Under the pan of a letter scale hangs an upright that a link at its foot keeps plumb. Please design that upright. Its lower pin's axis is the datum.

- **Link:** 1 mm thick, 7 mm high with a round end, tilting 3° each way on a 1.95 mm pin.
- **Cup:** the pan's iron cup has a floor 5 mm thick, its underside at +40.5, with a 4.00 mm hole. Above the floor the cup is 22 mm deep and holds loose shot, so take little of its room.
- **Lid:** a nut, M3 x 0.5, seats on the cup's rim at +67.5 and needs 2.5 mm of thread above it.

In use the link pushes sideways with 2 N. When someone lifts the scale by its pan, the pin pulls down with 17 N and sideways with 7 N. Dry, indoors; 2,000 a year.

One turned rod can do three jobs: hang from the cup, hold the link and take the lid. I make it of free-cutting steel, 73.5 mm long, and blacken it.

The foot is 5 mm in diameter with a 1.5 mm slit for the link. The slit runs 4.5 mm above the pin, 1 mm more than the link's round end needs. The pin hole is 2 mm, reamed square to the slit.

A shoulder at 40.5 mm meets the cup's underside and sets the height. Above it a knurled shank, 4.01 mm, is pressed into the floor; iron bears no heavier fit. The tightened lid also pulls the shoulder home, which helps against the 17 N. The weakest place is the 3.8 mm undercut at the shoulder: 7 × 40.5 = 284 N mm gives 53 MPa, which is low for steel.

Through the shot the rod is only 3.4 mm thick, ending in 5 mm of M3 thread.

The part in OpenSCAD (millimetres):

```openscad
// Stem.

$fn = 96;

FULCRUM_Z = 96;
IRON_TIGHT = 0.01;
LEAD_IN = 0.3;
SCREW_D = 3;
CUP_TOP = -21;
CUP_FOOT = -48;
CAP_THREAD_L = 2.5;
LINK_Z = 7.5;
LINK_PIN_D = 2;
FORK_D = 5;
FORK_END = 3.5;
SLIT_W = 1.5;
SLIT_UP = 4.5;
SHANK_D = 4;
SHANK_L = 5;
UNDERCUT_D = 3.8;
UNDERCUT_W = 0.9;
PILLAR_TIP = 5;
STEM_L = FULCRUM_Z - LINK_Z + CUP_FOOT;
PILLAR_D = SHANK_D + IRON_TIGHT - 2 * LEAD_IN;
PILLAR_L = CUP_TOP + CAP_THREAD_L - CUP_FOOT - SHANK_L;
eps = 0.01;

// A rod with a knurled shank, slit for the check link; length runs from the pin to the shoulder
module fork(length) {
    shank_r = (SHANK_D + IRON_TIGHT) / 2;
    top = length + SHANK_L;

    difference() {
        rotate_extrude()
            polygon([
                [0, -FORK_END],
                [FORK_D / 2, -FORK_END],
                [FORK_D / 2, length],
                [UNDERCUT_D / 2, length],
                [UNDERCUT_D / 2, length + UNDERCUT_W],
                [shank_r, length + UNDERCUT_W],
                [shank_r, top - LEAD_IN],
                [shank_r - LEAD_IN, top],
                [0, top]
            ]);

        // slit
        translate([-FORK_D, -SLIT_W / 2, -FORK_END - eps])
            cube([2 * FORK_D, SLIT_W, SLIT_UP + FORK_END + eps]);

        // pin hole
        rotate([90, 0, 0])
            cylinder(d = LINK_PIN_D, h = 2 * FORK_D, center = true);
    }
}

// It runs on through the cup, and its threaded tip takes the cap
module stem() {
    fork(STEM_L);
    translate([0, 0, STEM_L + SHANK_L - LEAD_IN])
        cylinder(d = PILLAR_D, h = PILLAR_L - PILLAR_TIP + LEAD_IN);
    translate([0, 0, STEM_L + SHANK_L + PILLAR_L - PILLAR_TIP - eps])
        cylinder(d = SCREW_D, h = PILLAR_TIP + eps);
}

stem();
```
